Needed: the soft outer edge along one straight side of a driverless car carrier. A touch anywhere on it must close a switch strip and stop the vehicle.

- It stands against a flat steel edge. Zero is the middle of the side; the corner bumpers' joints lie at 890 mm either way, and heat must not push the ends together.
- The switch strip is 4 mm thick and 14 high. It is glued to the front of an 8 x 16 mm metal rail, and both must be covered in front, above and below.
- M5 screws from behind pull the rail toward the steel edge, at 260 and 780 either way. The strip's lead leaves to the rear at -835 through a 7 mm hole.
- The strip should be reached within 5 mm of travel.
- At most 30 mm deep and 45 high.
- Road salt, oil traces, daylight at the gates.
- 120 a year.

The section is the same over the whole length, so it is an extruded hollow profile, cut to length. EPDM stands salt and weather; it is weaker against oil, but here there are only traces.

Outside it measures 25 x 40 mm with corners of 10 mm radius, and the walls are 5 mm. That leaves a room 15 mm deep and 30 high. Rail and strip take 8 + 4 = 12 of the 15, so the front wall meets the strip after 3 mm.

The rail clamps the inner wall against the steel edge. Only that wall is pierced, with four 5.5 mm holes and one of 7 for the lead; the front stays closed. The length of 1,772 leaves 4 mm to each joint.

The part in build123d (millimetres):

```python
"""Side bumper.

x = 0 is the carrier's centreline, and the steel edge lies at x = 785. y runs along the side from its middle; z = 0 is the bumper's middle height.
"""

from build123d import *

WIDTH = 1620
BUMPER_W = 25
BUMPER_H = 40
BUMPER_WALL = 5
BUMPER_EDGE_R = 10
BUMPER_JOINT_Y, BUMPER_GAP = 890, 8
LEDGE_X = WIDTH / 2 - BUMPER_W
SIDE_BUMPER_SCREWS = (-780, -260, 260, 780)
SIDE_LEAD_Y = -835
LEAD_HOLE = 7
CLEAR = {3: 3.4, 4: 4.5, 5: 5.5, 6: 6.6, 8: 9, 10: 11, 12: 13.5, 16: 17.5}
HIGH = (Align.CENTER, Align.CENTER, Align.MAX)


def side_plane(x):
    """Looks along +x; its points are (y, z)."""
    return Plane.YZ.offset(x)


def holes(plane, points, d, depth):
    """Holes that go from the plane against its normal."""
    with Locations(plane), Locations(*points):
        Cylinder(d / 2, depth, align=HIGH, mode=Mode.SUBTRACT)


def bumper_section():
    with BuildSketch() as section:
        RectangleRounded(BUMPER_W, BUMPER_H, BUMPER_EDGE_R)
        RectangleRounded(BUMPER_W - 2 * BUMPER_WALL, BUMPER_H - 2 * BUMPER_WALL, BUMPER_EDGE_R - BUMPER_WALL, mode=Mode.SUBTRACT)
    return section.sketch


BUMPER_LAYER = (BUMPER_W / 2, 0, CLEAR[5], 0, BUMPER_WALL)
section = bumper_section()
layer = BUMPER_LAYER
gap = BUMPER_GAP

out, up, screw, face, wall = layer
with BuildPart() as run:
    extrude(Plane.XZ * Pos(LEDGE_X + out, up) * section, amount=BUMPER_JOINT_Y - gap / 2, both=True)
    if screw:
        holes(side_plane(LEDGE_X + face + wall), [(y, 0) for y in SIDE_BUMPER_SCREWS], screw, wall)
        holes(side_plane(LEDGE_X + face + wall), [(SIDE_LEAD_Y, 0)], LEAD_HOLE, wall)

result = run.part
```
